We need a lifting propeller that turns clockwise seen from above, 24,000 a year, for a small indoor quadcopter.

It goes on a plain steel motor shaft, 1.0 mm in diameter, which stands 4.5 mm above a boss 2 mm across. Take the boss's top face as the datum. The motor's bell, 8.9 mm across, lies 1.3 mm below it. The propeller runs in a duct of 32 mm bore whose wall reaches from 0.8 mm below the datum to 5.1 mm above; the blades must stay within that height.

It gives 0.4 N at about 65,000 rpm, with 1.9 mN m on the shaft. Users push it on and pull it off without glue or screws, and it hits walls and curtains now and then. The grip must last for months on the shaft without the hub cracking.

The lasting press fit decides the material. Polycarbonate would crack round the shaft in time; nylon (PA6), conditioned in moist air before fitting, bears the strain. It is injection moulded.

The bore starts at 1.04 mm to lead the shaft in, then narrows to 0.99 mm for 2.7 mm of the shaft's length. Three crush ribs, 0.1 mm tight, still grip if the bore comes out large. A 2.2 mm stem rests on the boss and holds the 5 mm hub clear of the bell. Three pockets in the hub's top thin it, with a spoke left over each blade.

Three blades reach 31 mm across, about 0.5 mm short of the duct. Their angle falls from about 43 degrees near the hub to about 14 at the tip, since the tip moves faster. They taper from 0.7 to 0.45 mm. At full speed each pulls with 0.044 g x 9 mm x (6,800 rad/s)² = 18 N, about 7 MPa at the root.

CAD program (build123d, mm):

```python
"""Propeller CW. z = 0 is the underside of the 5 mm hub, 0.8 mm above the datum, the boss's top face; +z is up."""

import functools
import math
from build123d import *

DRAFT = 1
PROP_D = 31
HUB_D = 5
HUB_H = 4.6
STEM_D, STEM_BELOW = 2.2, 0.8
HUB_RIM, SPOKE_W, SPOKE_AT, POCKET_DEPTH = 0.6, 0.7, -20, 1.6  # three pockets in the hub's top, with a spoke over each blade
PROP_BORE, PROP_PILOT, PILOT_L = 0.99, 1.04, 1.8  # led onto the standard 1 mm shaft, then pressed down to the bell
RIB_D, RIB_GRIP, RIB_L = 0.3, 0.9, 3  # three crush ribs, 0.1 tight, hold the shaft even where the bore comes out large
BLADE = [(1.4, -1.2, 3.6, 0.9, 0.8, 0.7), (3.2, -2.4, 3.8, 0.9, 0.75, 0.7), (5.5, -3.8, 3.85, 0.9, 0.75, 0.7), (8.2, -4.7, 3.6, 0.9, 0.8, 0.65),
         (11, -4.4, 3, 1, 0.8, 0.65), (13.4, -3.2, 2.3, 1.25, 0.75, 0.6), (PROP_D / 2 - 0.1, -1.5, 1.5, 1.6, 0.7, 0.45)]
CAMBER, EDGE_T = 0.06, 0.35  # blades and edges thinner than these don't fill in this shop
UP = (Align.CENTER, Align.CENTER, Align.MIN)
DOWN = (Align.CENTER, Align.CENTER, Align.MAX)


def even(rows, count):
    """Rows at even steps, on curves that pass through the given ones and never overshoot them."""
    keys, values = list(rows), list(rows.values())
    steps = [b - a for a, b in zip(keys, keys[1:])]
    rates = [[(v - u) / h for u, v in zip(a, b)] for a, b, h in zip(values, values[1:], steps)]
    slopes = [rates[0], *([2 * p * q / (p + q) if p * q > 0 else 0 for p, q in zip(a, b)] for a, b in zip(rates, rates[1:])), rates[-1]]
    out = []
    for i in range(count):
        at = keys[0] + (keys[-1] - keys[0]) * i / (count - 1)
        k = min(sum(key <= at for key in keys) - 1, len(steps) - 1)
        t, h = (at - keys[k]) / steps[k], steps[k]
        out.append((at, [(1 + 2 * t) * (1 - t) ** 2 * a + t * (1 - t) ** 2 * h * p + t * t * (3 - 2 * t) * b + t * t * (t - 1) * h * q
                         for a, b, p, q in zip(values[k], values[k + 1], slopes[k], slopes[k + 1])]))
    return out


def ring_of(shape, count, radius=0, start=0):
    """Separate copies of a shape round the z axis."""
    return [shape.transformed(offset=(radius, 0, 0)).transformed(rotate=(0, 0, start + 360 * k / count)) for k in range(count)]


def lines(*points):
    return [Edge.make_line(a, b) for a, b in zip(points, points[1:])]


def camber_line(row, t):
    """The point of a blade row's middle line at t, from 0 at the leading edge to 1 at the trailing edge."""
    x, y0, z0, y1, z1, _ = row
    return Vector(x, y0 + (y1 - y0) * t, z0 + (z1 - z0) * t + 4 * CAMBER * math.hypot(y1 - y0, z1 - z0) * t * (1 - t))


def blade_rows():
    return [(x, *rest) for x, rest in even({row[0]: row[1:] for row in BLADE}, 9)]


def blade():
    sections = []
    for row in blade_rows():
        upright = row[5] * math.hypot(row[3] - row[1], row[4] - row[2]) / (row[3] - row[1])
        half = {t: Vector(0, 0, (EDGE_T + (upright - EDGE_T) * f) / 2) for t, f in ((0, 0), (0.1, 0.75), (0.25, 1), (0.45, 1), (0.65, 1), (0.85, 0.7), (1, 0))}
        upper, lower = [camber_line(row, t) + h for t, h in half.items()], [camber_line(row, t) - h for t, h in half.items()]
        sections.append(Wire([Edge.make_spline(upper, parameters=list(half)), *lines(upper[-1], lower[-1]), Edge.make_spline(lower, parameters=list(half)), *lines(lower[0], upper[0])]))
    return Solid.make_loft(sections)


@functools.cache
def make_propeller_cw():
    with BuildPart() as propeller:
        with BuildSketch(Plane.XZ) as hub:
            Polygon((0, -STEM_BELOW), (STEM_D / 2 - 0.05, -STEM_BELOW), (STEM_D / 2, 0), (HUB_D / 2, 0), (HUB_D / 2 - 0.05, HUB_H), (0, HUB_H), align=None)
            fillet(hub.vertices().group_by(Axis.Y)[-1].sort_by(Axis.X)[-1], 0.35)
        revolve(axis=Axis.Z)
        add(ring_of(blade(), 3))
        with BuildSketch(Plane.XY.offset(HUB_H)) as pockets:
            Circle(HUB_D / 2 - HUB_RIM)
            Circle(STEM_D / 2, mode=Mode.SUBTRACT)
            with PolarLocations(HUB_D / 4, 3, SPOKE_AT):
                Rectangle(HUB_D / 2, SPOKE_W, mode=Mode.SUBTRACT)
            fillet(pockets.vertices(), 0.2)
        extrude(amount=-POCKET_DEPTH, taper=DRAFT, mode=Mode.SUBTRACT)
        with Locations((0, 0, -STEM_BELOW)):
            Cylinder(PROP_BORE / 2, HUB_H + STEM_BELOW, align=UP, mode=Mode.SUBTRACT)
            Cylinder(PROP_PILOT / 2, PILOT_L, align=UP, mode=Mode.SUBTRACT)
            Cone(PROP_PILOT / 2 + 0.2, PROP_PILOT / 2, 0.3, align=UP, mode=Mode.SUBTRACT)
        with Locations((0, 0, HUB_H)), PolarLocations((RIB_GRIP + RIB_D) / 2, 3):
            Cylinder(RIB_D / 2, RIB_L, align=DOWN)
    return propeller.part


result = make_propeller_cw()
```
